- Holds a throttle servo on an aircraft engine, so that both shake together.
- Datum: crank axis at the cylinders' middle. x to port, y aft, z up, in mm.
- Engine back plate: rear face at y 71, lower edge at z −52, two M4 threads at x −8, z −30 and −44.
- Throttle shaft along x at y −10, z −90. The middle plane of its lever is at x 22. The lever hangs straight down at half travel, and turns 37.5° either way.
- Carburettor: rear face at y 8, from z −99 to −59, and 17 to each side of x 0.
- Servo: case 40 × 20, 65 g with its arm, four M3 screws on 48 × 10. Its shaft is 10 from the case's middle, away from the throttle. The arm, 18 long, runs 14 above the mounting face.
- The link is 58 long, and so is the distance between the shafts. It runs at x 27.5.
- Peak torque 1 N·m, so up to 1 / (0.018 × cos 37.5°) = 70 N in the link, at the throttle's stops.
- Engine vibration up to 117 Hz. Hot and oily.
- 60 a year.

The link and arm fix the servo: mounting face at x 8, case middle at y 38, z −90. The back plate faces aft and the servo faces sideways, so one right-angle bend joins them.

I laser-cut 4 mm 5052-H32, which bends at a 5 mm inside radius without cracking, and tap the servo's M3 holes in it. The rear two start 2.5 mm from the bend, which would pull them out of round, so they are drilled and tapped after bending.

Stiffness matters more than strength, since the first resonance must stay above 117 Hz. So the leg is 32 mm high at the servo's front and rises to 53 mm toward the bend, ending 1 mm under the back plate. I estimate about 210 Hz, to be tested.

At a stop the link pulls 60 mm below the lower screw: 70 × 0.060 = 4.2 N·m. There the flange is 20 mm wide less a 4.5 mm hole, or 41 mm³, which gives 102 MPa. The link also runs 35.5 mm to port of the screws: 70 × 0.0355 = 2.5 N·m of twist, or about 36 MPa of shear. Together they make about 120 MPa against a yield near 190.

The model, in build123d:

```python
"""Throttle bracket."""

import math
from functools import cache
from build123d import *

SIDES = (1, -1)  # port, starboard
BOND = 0.1
PLATE = 4  # thickness of the servo's arm
CLEAR = {3: 3.4, 4: 4.5, 5: 5.5, 6: 6.6, 8: 9}  # clearance holes
THROTTLE_SERVO = dict(case=(40, 20), below=26, above=9, shaft=-10, holes=(48, 10), arm=18, link=58)
ARM_LIFT = 3
ENGINE_BACK = 71
THROTTLE_X, THROTTLE_Y, THROTTLE_Z = 22, -10, -90
BRACKET_THICK, BRACKET_BEND, BRACKET_HIGH, BRACKET_SCREWS = 4, 5, 32, [(-8, -30), (-8, -44)]
BRACKET_KNEE = (58, -53)  # y, z: its leg rises to just under the engine's back plate


def tan(degrees):
    return math.tan(math.radians(degrees))


def outline(corners):
    """A face from corners (x, y) or (x, y, radius)."""
    points = [Vector(*c[:2]) for c in corners]
    ends, edges = [], []
    for k, (corner, point) in enumerate(zip(corners, points)):
        back, ahead = (points[k - 1] - point).normalized(), (points[(k + 1) % len(points)] - point).normalized()
        run = corner[2] / tan(back.get_angle(ahead) / 2) if len(corner) > 2 else 0
        ends.append((point + back * run, point + ahead * run, -back))
    for k, (start, end, way) in enumerate(ends):
        edges += [Edge.make_line(ends[k - 1][1], start)] + ([Edge.make_tangent_arc(start, way, end)] if start != end else [])
    return facing_up(edges)


def facing_up(edges):
    face = Face(Wire(edges))
    return face if face.normal_at().Z > 0 else -face


def side_view(x=0):
    """Sketch in y and z."""
    return Plane((x, 0, 0), x_dir=(0, 1, 0), z_dir=(1, 0, 0))


def front_view(y=0):
    """Sketch in x and z."""
    return Plane((0, y, 0), x_dir=(1, 0, 0), z_dir=(0, -1, 0))


def rounded(x0, x1, y0, y1, radius):
    return outline([(x0, y0, radius), (x1, y0, radius), (x1, y1, radius), (x0, y1, radius)])


def disc(x, y, d):
    return Pos(x, y) * Face(Wire.make_circle(d / 2))


def pattern(across, along, x=0, y=0):
    return [(x + i * across / 2, y + j * along / 2) for i in SIDES for j in SIDES]


def servo_rise(servo):
    """From its mounting face to the middle of its arm."""
    return servo["above"] + ARM_LIFT + PLATE / 2


def servo_window(servo, x, y=0):
    length, width = servo["case"]
    return rounded(x - length / 2 - 0.2, x + length / 2 + 0.2, y - width / 2 - 0.2, y + width / 2 + 0.2, 2)


BRACKET_FACE = THROTTLE_X - servo_rise(THROTTLE_SERVO)
BRACKET_MIDDLE = THROTTLE_Y + THROTTLE_SERVO["link"] + THROTTLE_SERVO["shaft"]
BRACKET_TAPS = pattern(*THROTTLE_SERVO["holes"], BRACKET_MIDDLE, THROTTLE_Z)
BRACKET_LEG = (BRACKET_MIDDLE - THROTTLE_SERVO["holes"][0] / 2 - 5, THROTTLE_Z - BRACKET_HIGH / 2, THROTTLE_Z + BRACKET_HIGH / 2)  # front, bottom, top
BRACKET_FLANGE = (BRACKET_SCREWS[0][0] - 14, BRACKET_SCREWS[0][0] + 6, BRACKET_SCREWS[0][1] + 7)  # left, right, top
BRACKET_RELIEF = BRACKET_FACE - BRACKET_THICK - BRACKET_BEND - BRACKET_FLANGE[1]  # from the flange's edge to the bend


@cache
def make_throttle_bracket():
    (front, bottom, top), (left, right, flange_top), (knee_y, knee) = BRACKET_LEG, BRACKET_FLANGE, BRACKET_KNEE
    inner, back = BRACKET_FACE - BRACKET_THICK, ENGINE_BACK + BRACKET_THICK
    with BuildPart() as bracket:
        with BuildSketch(Plane.XY.offset(bottom)):
            add(outline([(inner, front), (BRACKET_FACE, front), (BRACKET_FACE, back, BRACKET_BEND + BRACKET_THICK), (left, back), (left, ENGINE_BACK), (inner, ENGINE_BACK, BRACKET_BEND)]))
        extrude(amount=knee - bottom)
        with BuildSketch(front_view(back)):
            add(outline([(left, bottom), (right + BRACKET_RELIEF, bottom), (right + BRACKET_RELIEF, knee), (right, knee, BRACKET_RELIEF - BOND), (right, flange_top, 4), (left, flange_top, 4)]))
            with Locations(BRACKET_SCREWS):
                Circle(CLEAR[4] / 2, mode=Mode.SUBTRACT)
        extrude(amount=BRACKET_THICK)
        with BuildSketch(side_view(inner)):
            add([servo_window(THROTTLE_SERVO, BRACKET_MIDDLE, THROTTLE_Z), *(disc(y, z, 3) for y, z in BRACKET_TAPS)])
            add(outline([(front, top), (knee_y, knee), (front, knee)]))
        extrude(amount=BRACKET_THICK, mode=Mode.SUBTRACT)
    return bracket.part


result = make_throttle_bracket()
```
